Between a 500 kg spraying robot and the 18 mm table that carries it there must be a stiff base. With the robot's axis as datum, its foot has four M16 screws at ±130 by ±130 and two 10 mm dowels at (±130, 0). The table has M12 threads at (±306, ±50), (±306, ±150) and (±185, ±150), 10 mm dowels at (±306, 0), and a window of 560 x 260 mm in its middle. The robot puts in 1 kN m and may not tilt by more than 0.5 mrad. There is room for x ±337, for y from -205 to +185, and for 61 mm of height. Sixty a year go into spray booths.

Stiffness sets the thickness. The base spans 612 mm between its outer screws, with 1 kN m in the middle, so it tilts by ML/12EI. Steel 25 mm thick and 340 mm wide would give 0.55 mrad, too much. At 36 mm it is 0.18 mrad for the full width. A 200 mm hole in the middle softens that, but even if its waist ran the whole way, the tilt would stay at 0.45.

So the pad is S235 plate, 660 x 340 x 36 mm, which leaves 7 mm at each side. It is plasma cut, faced, and ground on top, where the robot sits.

The M16 holes are tapped right through. The twelve M12 heads sink 13 mm, below the robot's face. The dowel holes toward the table are reamed through both pieces, so the pair stays together. The pad is oiled, not painted, because paint would creep under the foot.

CAD program (OpenSCAD, mm):

```openscad
// Robot pad.

$fn = 96;
eps = 0.01;

CLEAR_12 = 14;  // M12 clearance hole
LEAD_IN = 0.5;
SLIP = 0.02;
ROBOT_HALF = 130;
ROBOT_PAD_W = 660;
ROBOT_PAD_L = 340;
ROBOT_PAD_H = 36;
ROBOT_PAD_R = 10;
ROBOT_WAY_D = 200;
ROBOT_FEET = [for (x = [-ROBOT_HALF, ROBOT_HALF], y = [-ROBOT_HALF, ROBOT_HALF]) [x, y]];  // M16
ROBOT_PAD_HOLES = [for (i = [-1, 1], j = [-1, 1], p = [[306, 50], [306, 150], [185, 150]]) [i * p[0], j * p[1]]];  // M12
ROBOT_PAD_SINK_D = 20;
ROBOT_PAD_SINK = 13;
ROBOT_DOWELS = [[-ROBOT_HALF, 0], [ROBOT_HALF, 0]];
PAD_DOWELS = [[-306, 0], [306, 0]];
ROBOT_DOWEL_D = 10;

// Through hole, down from z = 0
module hole(d) {
    translate([0, 0, -ROBOT_PAD_H - eps])
        cylinder(d = d, h = ROBOT_PAD_H + 2 * eps);
}

module counterbore_hole(d, sink_d, sink) {
    hole(d);
    translate([0, 0, -sink])
        cylinder(d = sink_d, h = sink + eps);
}

// Through hole with a 90 degree countersink at z = 0
module countersink_hole(d, sink_d) {
    sink = (sink_d - d) / 2;
    hole(d);
    translate([0, 0, -sink])
        cylinder(r1 = d / 2, r2 = sink_d / 2 + eps, h = sink + eps);
}

difference() {
    translate([0, 0, -ROBOT_PAD_H])
        linear_extrude(ROBOT_PAD_H)
            difference() {
                offset(r = ROBOT_PAD_R)
                    square([ROBOT_PAD_W - 2 * ROBOT_PAD_R, ROBOT_PAD_L - 2 * ROBOT_PAD_R], center = true);
                circle(d = ROBOT_WAY_D, $fn = 360);
            }

    for (p = ROBOT_FEET)
        translate(p) hole(16);

    for (p = ROBOT_PAD_HOLES)
        translate(p) counterbore_hole(CLEAR_12, ROBOT_PAD_SINK_D, ROBOT_PAD_SINK);

    for (p = ROBOT_DOWELS)
        translate(p) countersink_hole(ROBOT_DOWEL_D, ROBOT_DOWEL_D + 2 * LEAD_IN);  // H7

    for (p = PAD_DOWELS)
        translate([p[0], p[1], -ROBOT_PAD_H])
            rotate([180, 0, 0])
                countersink_hole(ROBOT_DOWEL_D + SLIP, ROBOT_DOWEL_D + 2 * LEAD_IN);
}
```
